The floor of a skiing robot's hip cradle. The leg hangs from a swivel drive that stands on it.

- Datum: the swivel axis, on the floor's top face; x points forward.
- Drive, on top: 98 mm housing, 66 mm pilot, six M5 threads on an 89 mm circle, the first on the x axis. Its hub, 60 mm across, passes down through the floor.
- Two upright cheeks, on top: 84 mm wide and 10 mm thick, outer faces at x = 63.5 and -83.5. Each has M5 threads in its foot at y = ±11 and ±33.
- Two stop posts hang underneath at x = -59.1, y = ±10.5, each on an M6 screw from above.
- The cradle rolls between the pelvis's two upright walls, 6 mm thick, inner faces at x = 66 and -86. The floor must stay clear of them.
- The leg's hip plates turn 2.5 mm below the floor, so the underside stays flush.
- Load on one ski: 740 N upward, with up to 176 N m of roll torque between drive and front cheek, or between the two cheeks when the rear one meets the roll stop.
- Snow and meltwater. Two a year.

A flat plate does this job, so I laser-cut it from 6 mm 6061-T6 and bore the drive's 66 mm seat on the mill.

The cheeks suggest a strip 84 mm wide, but the drive's screws don't fit it. Those at 60° lie 38.5 mm off the middle, and their countersinks reach 44.1 mm, past the strip's 42 mm edge. So the plate swells to a round of 114 mm about the drive, which leaves 6.9 mm beside each countersink. Radii of 30 mm blend the round into the sides, because this is where the leg's bending passes.

Lengthwise the plate stands 1.5 mm beyond each cheek. The drive's and cheeks' screws are countersunk from below and the posts' from above, so no screw head stands out toward the turning hip plates.

I estimate 205 MPa with the roll drive at its peak on the stop, against a yield of 240. That is thin, and should be tested.

The model, in build123d:

```python
"""Cradle floor. z = 0 is its underside; the brief's datum, on the top face, is at z = 6."""

import math
from dataclasses import dataclass
from build123d import *

CLEARANCE = {2.5: 2.9, 3: 3.4, 4: 4.5, 5: 5.5, 6: 6.6}
SUNK_HEAD = 2.24  # ISO 10642: head across, in diameters
LEAD = 0.5  # lead-in chamfer
PLATE = 6
HUB_OUT = 8.5
ROLLER_Z = 7
ROLLER_GRIP = 4
SPLINE_GRIP = 3
RING_NUT_H = 7.5
NUT_COLLAR = 2
ENCODER_T = 2.5
ENCODER_W = 5
ENCODER_GAP = 0.5
READER_L = 13.5


@dataclass
class Drive:
    prefix: str  # of its pieces' names
    d: float  # housing
    pilot: float
    pcd: float
    hub_d: float
    hub_pcd: float
    hub_shim: float
    seal_d: float
    bore: float  # crossed roller bearing with a one-piece outer ring
    roller_d: float
    roller_w: float
    race: float
    shoulder: float
    spline_d: float  # strain wave reducer, cup component set
    spline_w: float
    spline_pcd: float
    spline_pd: float
    screw: int
    cup_h: float
    cup_room: float
    cup_bore: float
    cup_pcd: float
    cup_screw: int
    boss_d: float
    boss_h: float
    wave_hub: float
    wave_rise: float
    shaft: float  # motor
    key: float
    motor_l: float
    rated: float  # N m
    peak: float

    def __post_init__(self):
        self.roller_top = ROLLER_Z + self.roller_w
        self.rim = self.roller_top - ROLLER_GRIP
        self.ledge = self.d - 2 * READER_L  # the bore that the encoder's reader is flush with
        self.nut_d = self.ledge - 2 * (ENCODER_GAP + ENCODER_T)
        self.reader_z = self.roller_top + NUT_COLLAR + ENCODER_W / 2
        self.cup_z = self.roller_top + RING_NUT_H + 1
        self.spline_z = self.cup_z + self.cup_h
        self.spline_top = self.spline_z + self.spline_w
        self.carrier_top = self.spline_z + SPLINE_GRIP
        self.wave_top = self.spline_top + self.wave_rise
        self.foot = self.cup_z + 4.5 if self.d > self.spline_d else None  # a carrier that is slimmer than its housing has a foot with screws of its own


SWIVEL = Drive("Swivel ", d=98, pilot=66, pcd=89, hub_d=60, hub_pcd=48, hub_shim=0, seal_d=68, bore=50, roller_d=80, roller_w=13, race=65, shoulder=57,
               spline_d=70, spline_w=7.5, spline_pcd=62, spline_pd=50.8, screw=3, cup_h=21.3, cup_room=53, cup_bore=16, cup_pcd=24, cup_screw=5, boss_d=32, boss_h=4.3,
               wave_hub=20.9, wave_rise=4.7, shaft=9, key=3, motor_l=34, rated=40, peak=92)
LEG_W = 90  # over the side plates
INSIDE_W = LEG_W - 2 * PLATE
CRADLE_W = 84
CHEEK_T = 10
CHEEK_SCREWS = (-33, -11, 11, 33)
FLOOR_D = 114
FLOOR_BLEND = 30
SWIVEL_RANGE = 20
OVERRUN = 1
BUMPER_D = 16
SWIVEL_POST_R = 60
FRONT_X, REAR_X = 72, -92  # outer faces of the two walls
CRADLE_FRONT, CRADLE_REAR = FRONT_X - HUB_OUT, REAR_X + HUB_OUT
DOWN = (Align.CENTER, Align.CENTER, Align.MAX)
X, Y, Z = Vector(1, 0, 0), Vector(0, 1, 0), Vector(0, 0, 1)


def spot(at, out=Z, along=None):
    """A place whose z points along out."""
    out = Vector(out).normalized()
    return Location(Plane(Vector(at), x_dir=along or (Y if abs(out.X) > 0.999 else X - out * out.X), z_dir=out))


def top(points, z):
    return [Pos(u, v, z) for u, v in points]


def under(points, z=0):
    return [spot((u, v, z), -Z) for u, v in points]


def polar(r, angle, centre=(0, 0)):
    return centre[0] + r * math.cos(math.radians(angle)), centre[1] + r * math.sin(math.radians(angle))


def ring(pcd, count, start=0, centre=(0, 0)):
    return [polar(pcd / 2, start + 360 * k / count, centre) for k in range(count)]


def drill(places, d, depth):
    with Locations(*places):
        Cylinder(d / 2, depth, align=DOWN, mode=Mode.SUBTRACT)


def clear(places, size, depth):
    drill(places, CLEARANCE[size], depth)


def cone(places, d, outer):
    with Locations(*places):
        Cone(d / 2, outer / 2, (outer - d) / 2, align=DOWN, mode=Mode.SUBTRACT)


def sink(places, size, depth):
    clear(places, size, depth)
    cone(places, CLEARANCE[size], SUNK_HEAD * size)


def seat(places, d, depth, lead=LEAD):
    """An H7 bore with its lead-in."""
    drill(places, d, depth)
    cone(places, d, d + 2 * lead)


def outline(points):
    """A polygon; a third number rounds that corner."""
    with BuildSketch() as shape:
        with BuildLine():
            Polyline(*[p[:2] for p in points], close=True)
        make_face()
        for u, v, r in (p for p in points if len(p) > 2):
            fillet(shape.vertices().sort_by_distance((u, v, 0))[0], r)
    face = shape.sketch.faces()[0]
    return Sketch([face if face.normal_at().Z > 0 else -face])


def window(u0, u1, v0, v1, r):
    return Pos((u0 + u1) / 2, (v0 + v1) / 2) * outline([(a * (u1 - u0) / 2, b * (v1 - v0) / 2, r) for a, b in ((-1, -1), (1, -1), (1, 1), (-1, 1))])


def mount_holes(k, centre=(0, 0)):
    return ring(k.pcd, 6, 0, centre)


def drive_seat(k, centre):
    """The bore and screw holes of a plate that carries a drive on its top face."""
    seat(top([centre], PLATE), k.pilot, PLATE)
    sink(under(mount_holes(k, centre)), 5, PLATE)


SWIVEL_POST_ANGLE = math.degrees(math.asin((INSIDE_W - BUMPER_D) / 2 / SWIVEL_POST_R)) - SWIVEL_RANGE - OVERRUN  # the hip plates meet the posts
SWIVEL_POSTS = [polar(SWIVEL_POST_R, 180 + way * SWIVEL_POST_ANGLE) for way in (1, -1)]

with BuildPart() as part:
    with BuildSketch() as plan:
        add(window(CRADLE_REAR - 1.5, CRADLE_FRONT + 1.5, -CRADLE_W / 2, CRADLE_W / 2, 3))
        Circle(FLOOR_D / 2)
        fillet(plan.vertices().sort_by_distance((0, 0, 0))[:4], FLOOR_BLEND)
    extrude(amount=PLATE)
    drive_seat(SWIVEL, (0, 0))
    sink(under([(x, y) for x in (CRADLE_FRONT - CHEEK_T / 2, CRADLE_REAR + CHEEK_T / 2) for y in CHEEK_SCREWS]), 5, PLATE)
    sink(top(SWIVEL_POSTS, PLATE), 6, PLATE)

result = part.part
```
